A fitter opens this cover to reach the plugs and wiring low in a welding machine's pedestal. The rest of the time it keeps out spatter and grinding dust.

- The opening is 270 × 200 mm with 15 mm corners, in a flat 5 mm steel wall.
- Eight M5 threads surround it. From the opening's centre they lie at x = −151, 0 and 151 and y = −116, 0 and 116, leaving out the centre itself.
- The screws are M5 × 8 button heads.
- It carries no load beyond knocks and handling.
- It is seen from the front, and should match the painted pedestal.
- 400 a year.

Nothing here asks for more than a flat sheet: the wall is flat and eight screws pull the cover against it. I cut it by laser from 2 mm DC01, which leaves 6 mm of an M5 × 8 for the 5 mm wall.

The outline runs 9 mm beyond the screws, so the cover is 320 × 250 mm and overlaps the opening by 25 mm all round. That lap keeps spatter out without a gasket. The corners are rounded to 6 mm for the hands and for the coating.

The holes are 5.5 mm, enough play for eight screws to find threads in a welded pedestal. Powder coat gives the colour and covers the cut edges.

CAD program (CadQuery, mm):

```python
"""Access panel."""

import cadquery as cq

CLEAR = {5: 5.5, 6: 6.6, 8: 9, 10: 11, 12: 13.5, 16: 18}  # clearance holes


def grid(xs, ys):
    return [(x, y) for x in xs for y in ys]


COVER_T, COVER_R, COVER_RIM = 2, 6, 9  # rim: from the screws to the edge
PANEL_SCREWS = [p for p in grid((-151, 0, 151), (-116, 0, 116)) if p != (0, 0)]


def cover_size(screws):
    return [2 * (max(p[k] for p in screws) + COVER_RIM) for k in (0, 1)]


screws = PANEL_SCREWS

result = (
    cq.Workplane("XY")
    .rect(*cover_size(screws))
    .extrude(COVER_T)
    .edges("|Z")
    .fillet(COVER_R)
    .faces(">Z")
    .workplane(origin=(0, 0, COVER_T))
    .pushPoints(screws)
    .hole(CLEAR[5])
)
```
